Upper shell of a folding drone arm; a separate cover closes it below. Datum: hinge axis x = 0, running face z = 0; mm.

- Turns 126° on a 13 post, 3.6 high, with its rim on a land of radius 10.3 to 11. The post has two opposite 27° stop lugs, out to radius 10 and 1.8 high.
- A spring ring on the post presses two noses, 0.4 wide with 50° flanks, at radii 8 to 9.2. They must click at both ends.
- A snap cap, 20.7 across its seat, closes the hinge at z = 10.6.
- Rotor axis x = 102. The drive's carrier is 20.3 across, z = 6 to 9.3; its bush ends at 10.8. The hub turns above 14.5 on a 2.8 shaft.
- A motor, 8.5 across, lies at z = 6, x = 70 to 90, and sheds about 2.8 W in hover.
- A lamp, 18 x 1.8, shows upward at x = 45.5. Four leads run to the hinge.
- Four 1.4 x 5 tapping screws hold the cover from below: at x = 22 and 62 on the centre line, and at x = 87, y = ±7.3, where they also clamp the carrier's ears.
- Knock: 10 N on the rotor end.
- 200,000 a year.

An inverted trough is stiff, holds motor and leads, and draws from a simple two-plate mould. I make it in ABS with walls of 1 to 1.2 mm, 10.1 mm high, 17.6 wide at the waist and wider toward both ends. It climbs 2 mm between hinge and pod to meet the drive.

In the ring a 1.5 mm web turns on the post. Its two 27° lugs meet the post's after 126°; a sideways knock puts 61 N on each pair. Four notches on the web's other face take the spring noses. They are narrower at the floor than the noses, so the flanks carry and play disappears. Two catches hold the cap, moulded through windows under them.

Over the motor there is 0.85 mm of air and a field of slots, since the can must not heat the ABS. In the pod, 16 fins carry a small cone over the upper bush; it ends 0.6 mm under the hub. A fork near the ring grips the leads, so a pull stops there.

The part in build123d (millimetres):

```python
"""Rear arm."""

import functools
import math
from build123d import *

DRUM_D = 23
ARM_L = 102  # hinge axis to rotor axis
SWING = 126  # opened so far, the rotors stand in a square
REAR_RISE = 2
WALL, THIN = 1.2, 1.0  # walls that carry the hinges; ribs and seats
CORNER_R = 0.5
DRAFT = 0.7
RING_DRAFT = 1
GAP = 0.2  # between mouldings that pass each other
PLAY = 0.1  # between mouldings that seat in each other
SMALL_PILOT = 1.1
SMALL_BOSS = 3.2
SMALL_SCREW_L = 5
RING_H = 10.6
RING_BORE = DRUM_D - 2 * WALL
WEB_BORE = 13.2
WEB = (2, 3.5)
LEAD_WINDOW = (11.2, 8.4)  # from the rear arm's beam into its ring: width and height
STOP_ARC = (180 - SWING) / 2  # two lugs on the post meet two in the ring; a knock of 10 N on the pod puts 61 N, or 11 MPa, on each
DETENT_D = 18.6
BOW_W = 1.4
NOSE_W = 0.4
NOSE_RAMP = 50
NOSE_BITE = 0.55
CAP_SEAT_D = 20.7
CAP_DRAFT = 1.5
CATCH_H, CATCH_Z, CATCH_W = 0.4, 0.75, 4.6  # two catches in the seat snap over a barb round the cap's spigot; a blade prises it off
ARM_H, ARM_END_W, ARM_WAIST_W = 10.1, 10.9, 8.8  # height; half widths
RAMP = (12, 66)  # the arm climbs or falls between these
POD_H, POD_BORE = 11, 20.8
FINS, FIN_CREST, FIN_Z, FIN_HUB_D, FIN_PEAK = 16, 0.6, 7.4, 6.8, 11.9
FIN_T = 1.05  # the fins swell under their crests so that they fill
VENT_X, VENT_PITCH, VENT_L, VENT_W, VENT_ROW = 84, 5.3, 2.9, 1.1, 3.1
LAMP_X = 45.5
LAMP_L = 18
LAMP_W = 1.8
LAMP_SEAT_Z = 8.7
COVER_SAG = 0.8
ARM_SCREW_X, EAR_X, EAR_Y, EAR_Z = (22, 62), 87, 7.3, 2.3  # two more screws hold the motor carrier by its ears
GRIP_X = 15.5
GRIP_Z = (3.3, 7.2)
GRIP_W = 1.4
HEAD_ROOM = 1.4  # depth of a counterbore for a small screw
GEAR_HUB_Z = (0.6, 3)
BUSH_L = 2
BUSH_Z = (GEAR_HUB_Z[1] + PLAY, 6.8)
HEAD_D = 2.8
DOWN = Rot(X=180)  # upside down


def slope(degrees):
    return math.tan(math.radians(degrees))


def polar(r, degrees):
    return r * math.cos(math.radians(degrees)), r * math.sin(math.radians(degrees))


def turned(*profile):
    """A solid of revolution about Z through (radius, z) corners; a third number rounds that corner."""
    section = Face(Wire.make_polygon([(r, 0, z) for r, z, *_ in profile]))
    for r, z, radius in (corner for corner in profile if len(corner) == 3):
        section = section.fillet_2d(radius, [section.vertices().sort_by_distance((r, 0, z))[0]])
    return Solid.revolve(section, 360, Axis.Z)


def pin(d, z0, z1, draft=0.0, at=(0, 0)):
    """A boss or hole that is d across at z0, and narrows toward z1 by its draft."""
    end = d / 2 - abs(z1 - z0) * slope(draft)
    base = Plane((*at, z0), x_dir=(1, 0, 0), z_dir=(0, 0, math.copysign(1, z1 - z0)))
    return Solid.make_cone(d / 2, end, abs(z1 - z0), base) if draft else Solid.make_cylinder(d / 2, abs(z1 - z0), base)


def inset_polygon(points, by):
    """The corners of a convex polygon, with each side moved inward."""
    corners, out = [Vector(*p) for p in points], []
    sense = math.copysign(1, sum(a.cross(b).Z for a, b in zip(corners, corners[1:] + corners[:1])))
    for k, p in enumerate(corners):
        a, b = (Vector(0, 0, sense).cross(v.normalized()) for v in (p - corners[k - 1], corners[(k + 1) % len(corners)] - p))
        out.append(p + (a + b) * (by / (1 + a.dot(b))))
    return [(p.X, p.Y) for p in out]


def prism(points, z0, z1, draft=DRAFT):
    """A pad or pocket with that outline at z0, which narrows toward z1 by its draft."""
    far = inset_polygon(points, abs(z1 - z0) * slope(draft))
    return Solid.make_loft([Wire.make_polygon([(*p, z) for p in ring]) for ring, z in ((points, z0), (far, z1))], True)


def block(x0, x1, y0, y1, z0, z1, draft=0.0):
    return prism([(x0, y0), (x1, y0), (x1, y1), (x0, y1)], z0, z1, draft)


def slab(profile, y0, y1):
    """An (x, z) outline drawn across from y0 to y1."""
    return Solid.extrude(Face(Wire.make_polygon([(x, y0, z) for x, z in profile])), (0, y1 - y0, 0))


def slot(length, width, z0, z1, at=(0, 0), angle=0):
    with BuildSketch(Plane.XY.offset(z0)) as outline:
        with Locations(at):
            SlotOverall(length, width, rotation=angle)
    return Solid.extrude(outline.sketch.face(), (0, 0, z1 - z0))


def tapered(plan, height, draft):
    """Raised or sunk from that outline."""
    return Solid.extrude_taper(plan if plan.normal_at().Z * height > 0 else -plan, (0, 0, height), draft)


def bar(profile, x0, x1):
    """A (y, z) outline drawn along from x0 to x1."""
    return Solid.extrude(Face(Wire.make_polygon([(x0, y, z) for y, z in profile])), (x1 - x0, 0, 0))


def sector(r0, r1, z0, z1, arc):
    """Part of a ring, to both sides of +X."""
    return Rot(Z=-arc / 2) * Solid.revolve(Face(Wire.make_polygon([(r0, 0, z0), (r1, 0, z0), (r1, 0, z1), (r0, 0, z1)])), arc, Axis.Z)


def one(*solids):
    return solids[0].fuse(*solids[1:])


def creases(solid, hollow):
    """The edges at which its faces meet in a sharp corner: the hollow ones, or those that stand out."""
    first, found = {}, []
    for face in solid.faces():
        for edge in face.edges():
            if edge in first:
                a, b = (side.normal_at(edge @ 0.5) for side in (first[edge], face))
                if a.get_angle(b) > 20 and (a.cross(b).dot(edge % 0.5) > 0) == hollow:
                    found.append(edge)
            first[edge] = face
    return found


def rounded(solid, radius, where=lambda edge: True, hollow=False):
    """With its corners rounded. Those that stand out on a pocket become the inside radii of the piece that it is cut from."""
    return solid.fillet(radius, [edge for edge in creases(solid, hollow) if where(edge)])


def cup_bore(d, z0, z1, draft, at=(0, 0)):
    """A round pocket that is d across at z0, with a rounded floor at z1."""
    return Pos(*at) * turned((0, z0), (d / 2, z0), (d / 2 - abs(z1 - z0) * slope(draft), z1, CORNER_R), (0, z1))


def closed_by_lines(edge, *corners):
    """A section: the edge, then straight lines through the corners and back to its start."""
    points = [edge @ 1, *(Vector(*c) for c in corners), edge @ 0]
    return Wire([edge, *(Edge.make_line(a, b) for a, b in zip(points, points[1:]))])


def catches(floor):
    """The two catches in a cap's seat, under its rim at z = 0, and the windows in its floor through which their undersides are moulded."""
    wall, tip = CAP_SEAT_D / 2, CAP_SEAT_D / 2 - CATCH_H
    catch = turned((wall + 0.3, 0), (wall, 0), (tip, 0.15 - CATCH_Z), (tip, -CATCH_Z), (wall + 0.3, -CATCH_Z)) & block(0, DRUM_D, -CATCH_W / 2, CATCH_W / 2, -2, 1)
    blade = block(wall - 1.6, DRUM_D, -CATCH_W / 2 - 0.1, CATCH_W / 2 + 0.1, -CATCH_Z, floor, -3)
    window = blade & turned((0, -CATCH_Z), (wall, -CATCH_Z), (wall + 0.1, floor), (0, floor))
    return [[Rot(Z=angle) * solid for angle in (0, 180)] for solid in (catch, window)]


def wedge(tip, height, r0, r1):
    """A detent's nose or notch across the +X axis, with its tip on z = 0."""
    flank = height / slope(NOSE_RAMP)
    return bar([(-tip / 2, 0), (tip / 2, 0), (tip / 2 + flank, height), (-tip / 2 - flank, height)], r0, r1)


def lift(x, rise):
    return rise * min(max((x - RAMP[0]) / (RAMP[1] - RAMP[0]), 0), 1)


def ramp(rise, z=0.0, reach=150):
    """All that lies under a face that climbs with the arm."""
    return slab([(-reach, z), (RAMP[0], z), (RAMP[1], z + rise), (reach, z + rise), (reach, -reach), (-reach, -reach)], -reach, reach)


def arm_half_width(x):
    return ARM_WAIST_W + (ARM_END_W - ARM_WAIST_W) * (2 * x / ARM_L - 1) ** 2


@functools.cache
def beam(rise, inset=0.0):
    """The waisted, crowned beam between ring and pod; it runs on below the arm's edge."""
    sections = []
    for x in (ARM_L * k / 6 for k in range(7)):
        w, top = arm_half_width(x), ARM_H + lift(x, rise)
        half = [(w - 0.8 - 0.95 * inset, top - 3.2 - 0.35 * inset), (w - 2 - 0.5 * inset, top - 2.1 - 0.9 * inset), (w / 2, top - 0.7 - 1.03 * inset)]
        crown = Edge.make_spline([Vector(x, y, z) for y, z in (*((-y, z) for y, z in half), (0, top - inset), *half[::-1])], parameters=[0, 1, 3.3, 6, 8.7, 11, 12])
        side = [(w - 0.07 - inset, top - 5 - 0.2 * inset), (w + 0.07 - inset, top - 15 - inset)]
        sections.append(closed_by_lines(crown, *((x, y, z) for y, z in (*side, *((-y, z) for y, z in side[::-1])))))
    return Solid.make_loft(sections)


def lamp_place(rise):
    return Pos(LAMP_X, 0, lift(LAMP_X, rise)) * Rot(Y=-math.degrees(math.atan2(rise, RAMP[1] - RAMP[0])))


def cover_z(x, rise):
    """Underside of the arm's cover."""
    return lift(x, rise - COVER_SAG)


def arm_screws(rise):
    """x, y and the height at which each screw's head bears."""
    return [(x, 0, cover_z(x, rise) + HEAD_ROOM) for x in ARM_SCREW_X] + [(EAR_X, s * EAR_Y, rise + EAR_Z - THIN) for s in (-1, 1)]


def pod_fins():
    """The cone that covers the upper bush, and the fins that carry it."""
    r, hub = POD_BORE / 2 + 0.4, FIN_HUB_D / 2
    roof_z, bore = BUSH_Z[1] + BUSH_L + PLAY, HEAD_D / 2 + 0.25
    cone = turned((bore, roof_z), (hub, roof_z), (hub - 0.05, POD_H - 0.9), (bore + 0.7, FIN_PEAK - 1), (bore + 0.6, FIN_PEAK), (bore, FIN_PEAK))
    sections = []
    for x, top, t in ((bore + 0.3, FIN_PEAK - 0.1, FIN_CREST), (4, POD_H + 0.2, FIN_T - 0.1), (r, POD_H - 0.3, FIN_T)):
        half = [(min(FIN_CREST, t - 0.2) / 2, top), (t / 2, top - 0.6), (t / 2 + 0.05, FIN_Z)]
        sections.append(Wire.make_polygon([(x, y, z) for y, z in (*half, *((-y, z) for y, z in half[::-1]))]))
    fin = Solid.make_loft(sections, True).cut(pin(FIN_HUB_D + 0.1, FIN_Z - 1, roof_z, 3))
    with BuildSketch(Plane.XY.offset(FIN_Z)) as root:  # rounds the corners between a fin and the pod's bore
        Circle(r)
        Circle(POD_BORE / 2 - 0.07, mode=Mode.SUBTRACT)
        Rectangle(2 * r, 3, align=(Align.MIN, Align.CENTER), mode=Mode.INTERSECT)
        with Locations((r - 1, 0)):
            Rectangle(1.4, FIN_T + 0.06)
        fillet(root.vertices().filter_by(lambda v: abs(v.Y) < 1 and v.X > r - 1), CORNER_R)
    fin = fin.fuse(tapered(root.sketch.face(), POD_H - 0.9 - FIN_Z, RING_DRAFT))
    return one(cone, *(Rot(Z=360 * k / FINS) * fin for k in range(FINS)))


def arm_vents(rise):
    """Five staggered rows over the motor; the screw bosses take the place of three vents."""
    spots = [(VENT_X - VENT_PITCH * k + abs(row) * 1.4, row * VENT_ROW) for row in range(-2, 3) for k in range(5) if k or abs(row) < 2]
    with BuildSketch() as plan:
        SlotOverall(VENT_L, VENT_W)
    vent = DOWN * tapered(plan.sketch.face(), ARM_H / 2, DRAFT)
    return [Pos(*at, rise + ARM_H + 0.5) * vent for at in spots if at != (VENT_X - 4 * VENT_PITCH, 0)]


def ring_place(front):
    """The face of the arm's ring that runs on the body, with +Z into the ring."""
    return Pos(Z=RING_H) * Rot(X=180) if front else Location()


REAR_RIM = Pos(Z=RING_H) * Rot(Z=90)  # the catches stand across the arm, clear of the detent's tracks


def lead_window():
    width, height = LEAD_WINDOW
    shut_off = prism([polar(RING_BORE / 2 - 0.55, 15 * k) for k in range(24)], -1, height, -3)  # flat facets, on which the mould's halves meet
    return block(0, DRUM_D, -width / 2, width / 2, -1, height, 3).cut(shut_off)


rise = REAR_RISE
front = False

pod, face = (ARM_L, 0), ring_place(front)
room = rounded(beam(rise, THIN), 3 * CORNER_R, lambda edge: edge.length > ARM_L - 1 and (edge @ 0.5).Z > rise / 2).cut(pin(DRUM_D - 0.4, rise + FIN_Z, DRUM_D, -DRAFT, pod))
room = room.cut(pin(DRUM_D - 0.45, RING_H - WEB[1], DRUM_D, -DRAFT) if front else pin(DRUM_D - 0.7, -DRUM_D / 3, DRUM_D, -DRAFT))
with BuildPart() as arm:
    add([beam(rise), pin(DRUM_D + 0.3, -4, RING_H, RING_DRAFT), pin(DRUM_D + 0.3, rise - 4, rise + POD_H, RING_DRAFT, pod)])
    add(ramp(rise), mode=Mode.SUBTRACT)
    add([room, cup_bore(RING_BORE + 0.1, -1, RING_H - WEB[1], RING_DRAFT) if front else cup_bore(CAP_SEAT_D, RING_H, WEB[1], CAP_DRAFT)], mode=Mode.SUBTRACT)
    add(Pos(ARM_L, 0, rise) * turned((0, -1), (POD_BORE / 2 + 0.06, -1), (POD_BORE / 2 - 0.08, FIN_Z), (POD_BORE / 2, POD_H + 1), (0, POD_H + 1)), mode=Mode.SUBTRACT)
    add(Pos(ARM_L, 0, rise) * pod_fins())

    # The ring: a web that turns on the post, the stop lugs on one side of it, and the detent's notches on the other.
    add(face * cup_bore(RING_BORE, 0, WEB[0], RING_DRAFT), mode=Mode.SUBTRACT)
    add([face * Rot(Z=angle) * sector(WEB_BORE / 2 + 0.3, RING_BORE / 2 + 0.3, PLAY, WEB[0] + 0.5, STOP_ARC) for angle in (0, 180)])
    r, depth = WEB_BORE / 2, NOSE_BITE + PLAY
    add(face * turned((0, WEB[0]), (r + 0.25, WEB[0]), (r, WEB[0] + 0.3), (r, WEB[1]), (0, WEB[1])), mode=Mode.SUBTRACT)
    notch = Pos(Z=WEB[1] - depth) * wedge(NOSE_W - 2 * PLAY / slope(NOSE_RAMP), depth, DETENT_D / 2 - BOW_W - GAP, DETENT_D / 2 + GAP)
    add([face * Rot(Z=angle + s * SWING / 2) * notch for angle in (0, 180) for s in (-1, 1)], mode=Mode.SUBTRACT)
    if not front:
        catch, windows = catches(-RING_H)
        add([REAR_RIM * solid for solid in catch])
        add([lead_window() & pin(DRUM_D + 0.2, -1, RING_H), *(REAR_RIM * solid for solid in windows)], mode=Mode.SUBTRACT)

    # Bosses for the cover, and the flat seat of the lamp lens.
    for x, y, z in arm_screws(rise):
        foot = z + (2 * THIN if y else THIN)
        boss = pin(SMALL_BOSS, foot, DRUM_D, -DRAFT, (x, y))
        if y:
            boss = boss.fuse(block(x - 1.3, x + 1.3, y, math.copysign(DRUM_D, y), foot, DRUM_D, -DRAFT))
        add(boss & beam(rise, THIN / 2))
        add(pin(SMALL_PILOT, foot, z + SMALL_SCREW_L + 0.6, at=(x, y)), mode=Mode.SUBTRACT)
    grip_z = GRIP_Z[not front]
    fork = block(GRIP_X - 0.55, GRIP_X + 0.55, -2, 2, grip_z - 1.2, DRUM_D, -RING_DRAFT)
    add(fork.cut(block(0, ARM_L, -GRIP_W / 2 - 0.04, GRIP_W / 2 + 0.04, grip_z - 1.3, grip_z + 1, RING_DRAFT)) & beam(rise, THIN / 2))
    add((lamp_place(rise) * block(-LAMP_L / 2 - 2.5, LAMP_L / 2 + 2.5, -2.4, 2.4, LAMP_SEAT_Z, DRUM_D, -5)) & beam(rise, THIN / 2))
    window = (lamp_place(rise) * Pos(Z=LAMP_SEAT_Z + 0.5)).position
    add(slot(LAMP_L + GAP, LAMP_W + GAP, window.Z - 2, DRUM_D, (window.X, 0)), mode=Mode.SUBTRACT)
    add(arm_vents(rise), mode=Mode.SUBTRACT)

result = arm.part
```
